- Datum: pivot on z, jaws shut, points toward +y, lap plane at z = 0.
- This lever of a cuticle nipper carries the jaw at +x and the handle at −x. It swings 21° on the other lever.
- Below it: the other lever's cheek, z = −3.2 to 0, with shoulders above z = 0 at 8.0 mm ahead of and 9.9 mm behind the pivot, 24° to x. The cheek is cut away beyond x = 0.1, ahead of a 10° stop face 2.8 mm from the pivot.
- Through it: a fixed 4.97 mm journal. Above it: the journal's fixed head, 12 mm long, from z = 1.83 to 3.2.
- Edges butt on x = 0, y = 13.2 to 19.2; the skin plane falls 30° from the points.
- Spring leaf: radius 49.25 about (29.7, −66.9); M2 screw at (−18, −54.5).
- 80 N squeeze, 57 mm lever; clippings rinsed out, sterilised at 180 °C.
- 50,000 a year.

This lever must turn between a cheek below and a fixed head above, so its middle becomes a neck 1.8 mm thick. That leaves 0.03 mm of play under the head. The recess is round, 12.3 mm across, because the 12 mm head turns in it. The bore is 5.00 mm, with a 0.2 mm chamfer that clears the root of the journal.

Below the lap a nose stays on the jaw's side. It braces the jaw beyond the thin neck, and its rear face, cut at 31°, lands flat on the 10° stop after 21° of swing.

The piece is drop forged in 420 stainless, milled, hardened, and ground in bore, recess and lap. At the bore the squeeze gives 80 × 57 / 15.6 mm³ = 290 MPa. The handle just behind the joint, 3.1 by 4.8 mm, is worse at about 630 MPa. A hollow behind the edge takes the clippings, and a window at the heel lets them rinse out.

The part in FreeCAD (millimetres):

```python
"""Upper half."""

import FreeCAD as App
import Part
from FreeCAD import Vector
from math import cos, degrees, radians, sin, tan

SWING = 21
DRAFT, CORNER_R, ROUNDNESS = 6, 2, 0.36  # narrow sections are rounded by this share of their width
INSIDE_R = 1.6  # inside corners take the cutter's radius
PAST = 6  # how far a cut reaches to be clear of the head
JOINT_W, JOINT_T = 8.4, 6.4
RECESS_Z = 1.8
RECESS_D = 12.3
THROAT_Y, CROTCH_X, CROTCH_Y, NECK_Y = 8.2, -0.2, -9.9, -14.3
CROTCH_END = (-0.5, NECK_Y)
FINGER_SLANT = 28
SHOULDER_SLANT = 24
REAR_Y = -10.8
ROOT_R, RELIEF_W, RELIEF = 1, 3, 0.1  # a groove along each shoulder rounds its root and lets the wheel run out
NOSE_X = 0.9
NOSE_R = 0.5
STOP_AT = 2.8
STOP_SLANT = 10
BORE_D = 5
LEAD_IN = 0.2
TIP_Y, HEEL_Y, HEEL_SLANT, WINDOW_X = 19.2, 13.2, 45, 1.2
DEPTH = 8  # over the heels and over the grips
FLANK = [(0.1, TIP_Y), (2.7, 15.3), (4.1, 9.5)]
BACK = [(5.5, 3.3), (13, 2), (TIP_Y + 0.5, 0)]  # y and z
SKIN_SLOPE, WEDGE, EDGE_STOCK = 30, 40, 0.1  # skin face and bevel meet in a sharp edge, from point to heel
EDGE_SET = 0.15  # degrees: the points meet first, and a light squeeze closes the edges back to the heels
BEVEL_W, BEVEL_H, BEVEL_FAN = 0.5, 1, 4  # the hone's side runs free in the hollow, and out through the window
BOWL_R, BOWL = 3, (-0.8, 11.9, -0.8)
TROUGH = [(2.9, (-0.8, 12.3, -0.85)), (1.7, (-0.8, 19.4, 1.65))]  # radius and centre at each end
HEAD = [(NECK_Y + 0.2, -3.9, -0.9, 4.8), *[(y, -JOINT_W / 2, JOINT_W / 2, JOINT_T) for y in (-8, 5)],
        (9.5, -3.9, 3.9, 7), (12, -3.8, 3.8, DEPTH), (19.5, -2.2, 2.2, 5), (20.5, -1.2, 1.2, 2.4)]
NECK_X, NECK_R = -0.8, 9
SHANK_ANGLE, SHANK_L, BOW_R = 25, 31, 49
HANDLE = [(0.2, 3.1, 4.8), (2, 3.1, 4.8), (4, 3.1, 4.9), (7, 3.2, 5), (11, 3.3, 5.2), (17, 3.4, 5.7), (23, 3.4, 6.4),
          (30, 3.6, 7.2), (37, 3.9, 7.8), (44, 4, DEPTH), (51, 3.7, DEPTH), (58, 3.3, 7.6), (65, 2.9, 6.7), (70, 2.5, 5.5),
          (73.5, 1.9, 4), (75.2, 1.4, 2.8), (76, 0.9, 1.4)]  # distance along, thickness, depth
BEADS, BEAD_L, BEAD_H = (0, 23.3), 1.6, 0.2
SCALLOPS, SCALLOP_AT, SCALLOP_PITCH = 6, 29.6, 6.7
SCALLOP_R, SCALLOP_DEEP, WAVE_R, WAVE_DEEP = 2.5, 0.55, 6, 0.35
SEAT_R = BOW_R + 0.25
SCREW_AT = 43.8
SCREW_D = 2
UP = Vector(0, 0, 1)


def rise(run, angle):
    return run * tan(radians(angle))


def slant(x, y, angle):
    """The point at x on the line that crosses the middle at y."""
    return x, y + rise(x, angle)


def straight(*points):
    """Edges from point to point."""
    return Part.makePolygon([Vector(*point) for point in points]).Edges


def rounded(points, radius=0):
    """Draw a line through the points, with the corners between its ends rounded."""
    points = [Vector(*point) for point in points]
    edges = []
    last = points[0]
    for before, corner, after in zip(points, points[1:], points[2:]):
        u, v = (before - corner).normalize(), (after - corner).normalize()
        half_angle = u.getAngle(v) / 2
        start, end = [corner + way * (radius / tan(half_angle)) for way in (u, v)]
        middle = corner + (u + v).normalize() * (radius / sin(half_angle) - radius)
        edges += [Part.LineSegment(last, start).toShape(), Part.Arc(start, middle, end).toShape()]
        last = end
    return edges + [Part.LineSegment(last, points[-1]).toShape()]


def through(edges):
    """A cut of that outline, right through the head."""
    return Part.Face(Part.Wire(edges)).extrude(UP * (2 * PAST)).translated(UP * -PAST)


def plane(origin, x_way, normal):
    return App.Placement(origin, App.Rotation(x_way, normal.cross(x_way), normal))


window = [*[slant(x, THROAT_Y, FINGER_SLANT) for x in (-PAST, WINDOW_X)],
          *[slant(x, HEEL_Y, -HEEL_SLANT) for x in (WINDOW_X, -EDGE_STOCK)]]
crotch = [slant(PAST, CROTCH_Y, FINGER_SLANT), (CROTCH_X, CROTCH_Y), CROTCH_END]
rear_shoulder = [slant(x, REAR_Y, -SHOULDER_SLANT) for x in (-PAST, PAST)]
stop_angle = STOP_SLANT + SWING
nose = [*[slant(x, STOP_AT / cos(radians(stop_angle)), stop_angle) for x in (PAST, NOSE_X)], (NOSE_X, THROAT_Y + 2)]
SKIN_FACE = App.Placement(Vector(0, TIP_Y, 0), App.Rotation(Vector(1, 0, 0), SKIN_SLOPE))
bevel_turn = App.Rotation(UP, EDGE_SET) * App.Rotation(Vector(0, 1, 0), -WEDGE) * App.Rotation(UP, BEVEL_FAN)
BEVEL_FACE = SKIN_FACE * App.Placement(Vector(), bevel_turn) * App.Placement(Vector(BEVEL_W, 0, 0), App.Rotation())


def outward(angle):
    """The outward direction where the handle leans by that angle."""
    return Vector(-cos(radians(angle)), sin(radians(angle)), 0)


# The inner line of the handle: neck, shank and bow
neck_l = NECK_R * radians(SHANK_ANGLE)
neck_center = Vector(NECK_X - NECK_R, NECK_Y, 0)
shank_out = outward(SHANK_ANGLE)
shank_way = UP.cross(shank_out)
shank_start = neck_center - shank_out * NECK_R
bow_center = shank_start + shank_way * SHANK_L - shank_out * BOW_R


def station(along, shift=0):
    """The plane across the handle at that distance; x points outward from the inner line."""
    if along < neck_l:
        out = outward(degrees(along / NECK_R))
        origin = neck_center - out * NECK_R
    elif along < neck_l + SHANK_L:
        out = shank_out
        origin = shank_start + shank_way * (along - neck_l)
    else:
        out = outward(SHANK_ANGLE - degrees((along - neck_l - SHANK_L) / BOW_R))
        origin = bow_center + out * BOW_R
    way = UP.cross(out)
    return plane(origin + way * shift, out, way)


def handle_size(along):
    """Thickness and depth of the handle between two rows."""
    a, b = next(rows for rows in zip(HANDLE, HANDLE[1:]) if rows[1][0] >= along)
    return [u + (v - u) * (along - a[0]) / (b[0] - a[0]) for u, v in zip(a[1:], b[1:])]


def section(across, x0, x1, depth):
    """A forged section: draft both ways from the parting, and round corners."""
    lean = rise(depth / 2, DRAFT)
    radius = min(CORNER_R, ROUNDNESS * (x1 - x0))
    upper = [(x0, 0), (x0 + lean, depth / 2), (x1 - lean, depth / 2), (x1, 0)]
    lower = [(x, -y) for x, y in reversed(upper)]
    edges = []
    for points in (upper, lower):
        edges += rounded([across.multVec(Vector(x, y, 0)) for x, y in points], radius)
    return Part.Wire(edges)


def smooth_loft(sections):
    return Part.makeLoft(sections, True, False, False, 8)


def forging():
    """One forging serves both halves: head with a blunt nose, handle, beads, scallops and waves."""
    head = Part.makeLoft([section(plane(Vector(0, y, 0), Vector(1, 0, 0), Vector(0, -1, 0)), *row)
                          for y, *row in HEAD], True, True)
    handle = smooth_loft([section(station(along), 0, *row) for along, *row in HANDLE])
    body = head.fuse(handle)
    for along in BEADS:
        thick, depth = handle_size(along)
        bead = smooth_loft([section(station(along, shift), -up, thick + up, depth + 2 * up)
                            for shift, up in ((-BEAD_L / 2, -BEAD_H), (0, BEAD_H), (BEAD_L / 2, -BEAD_H))])
        body = body.fuse(bead)
    for i in range(SCALLOPS):
        along = SCALLOP_AT + i * SCALLOP_PITCH
        aside = handle_size(along)[1] / 2 + SCALLOP_R - SCALLOP_DEEP
        for y in (-aside, aside):
            scallop = Part.makeCylinder(SCALLOP_R, 2 * PAST, Vector(-PAST, y, 0), Vector(1, 0, 0))
            scallop.Placement = station(along)
            body = body.cut(scallop)
    for i in range(SCALLOPS + 1):
        along = SCALLOP_AT + (i - 0.5) * SCALLOP_PITCH
        center = station(along).multVec(Vector(handle_size(along)[0] + WAVE_R - WAVE_DEEP, 0, 0))
        for axis in (UP, Vector(0, 1, 0)):  # half a turn keeps the cone's seam off the handle
            wave = Part.makeCone(WAVE_R, WAVE_R + rise(PAST, DRAFT), PAST)
            wave.Placement = App.Placement(center, App.Rotation(axis, 180))
            body = body.cut(wave)
    return body


def arm():
    """What the halves share: the finished jaw, the crotch, the leaf's seat and its tapped hole."""
    ahead = TIP_Y + PAST
    jaw_waste = through(
        rounded(window, INSIDE_R)
        + straight(window[-1], (-EDGE_STOCK, TIP_Y), FLANK[0])
        + [Part.Arc(*[Vector(*point) for point in FLANK]).toShape()]
        + straight(FLANK[-1], (PAST, ahead), (-PAST, ahead), window[0])
    )
    crotch_waste = through(rounded(crotch, INSIDE_R) + straight(CROTCH_END, (PAST, NECK_Y), crotch[0]))
    back = [Vector(-PAST, y, z) for y, z in BACK]
    back_outline = Part.Wire(
        [Part.Arc(*back).toShape()]
        + straight(back[-1], (-PAST, ahead, PAST), (-PAST, 0, PAST), back[0])
    )
    back_waste = Part.Face(back_outline).extrude(Vector(2 * PAST, 0, 0))
    skin_waste = Part.makeBox(2 * PAST, 3 * PAST, PAST, Vector(-PAST, -1.5 * PAST, -PAST))
    skin_waste.Placement = SKIN_FACE
    # The hollow: a bowl, and a trough from it to the point
    bowl_outline = Part.Wire(
        [Part.Arc(Vector(0, 0, -BOWL_R),
                  Vector(-BOWL_R * cos(radians(45)), 0, -BOWL_R * sin(radians(45))),
                  Vector(-BOWL_R, 0, 0)).toShape()]
        + straight((-BOWL_R, 0, 0), (-BOWL_R, 0, PAST), (0, 0, PAST), (0, 0, -BOWL_R))
    )
    bowl = Part.Face(bowl_outline).revolve(Vector(), UP, 360).translated(Vector(*BOWL))
    trough_ends = []
    for radius, (x, y, z) in TROUGH:
        left, right = x - radius, x + radius
        trough_ends.append(Part.Wire(
            [Part.Arc(Vector(left, y, z), Vector(x, y, z - radius), Vector(right, y, z)).toShape()]
            + straight((right, y, z), (right, y, z + PAST), (left, y, z + PAST), (left, y, z))
        ))
    trough = Part.makeLoft(trough_ends, True, True)
    bevel = Part.makeBox(PAST, 4 * PAST, BEVEL_H, Vector(-PAST, -2 * PAST, 0))
    bevel.Placement = BEVEL_FACE
    seat = Part.makeCylinder(SEAT_R, 2 * PAST, bow_center - UP * PAST)
    out = station(SCREW_AT).Rotation.multVec(Vector(1, 0, 0))
    # tapped M2 right through; its seam faces up, clear of the parting line
    screw_hole = Part.makeCylinder(SCREW_D / 2, 2 * PAST, Vector(0, 0, -PAST))
    screw_hole.Placement = plane(bow_center + out * SEAT_R, UP, out)
    body = forging()
    for waste in (jaw_waste, crotch_waste, back_waste, skin_waste, bowl, trough, bevel, seat, screw_hole):
        body = body.cut(waste)
    return body


# The lap for the other half, cut from below between the nose and the rear shoulder
lap_outline = Part.Wire(
    rounded(nose, NOSE_R)
    + straight(nose[-1], (-PAST, nose[-1][1]), *rear_shoulder, nose[0])
)
lap = Part.Face(lap_outline).makeOffset2D(-RELIEF_W / 2).extrude(UP * -PAST)
part = arm().cut(lap)
groove = [(RELIEF - PAST, 0), (RELIEF, 0), (RELIEF, -RELIEF_W), (RELIEF - PAST, -RELIEF_W)]
for line, radius in ((nose, NOSE_R), (rear_shoulder, 0)):
    for edge in rounded(line, radius):
        start, way = edge.valueAt(edge.FirstParameter), edge.tangentAt(edge.FirstParameter)
        across = plane(start, UP, way)
        corners = [across.multVec(Vector(x, y, 0)) for x, y in groove]
        profile = Part.Face(Part.Wire(rounded(corners, ROOT_R) + straight(corners[-1], corners[0])))
        if isinstance(edge.Curve, Part.Circle):
            arc = edge.Curve
            relief = profile.revolve(arc.Center, arc.Axis, degrees(edge.Length / arc.Radius))
        else:
            relief = profile.extrude(way * edge.Length)
        part = part.cut(relief)

floor = Vector(0, 0, RECESS_Z)
recess = Part.makeCylinder(RECESS_D / 2, PAST, floor)
bore = Part.makeCylinder(BORE_D / 2, PAST, floor, UP * -1)
lead_r = BORE_D / 2 + LEAD_IN
lead_in = Part.makeCone(lead_r, 0, lead_r, floor, UP * -1)
result = part.cut(recess).cut(bore).cut(lead_in).removeSplitter()
Part.show(result)
```
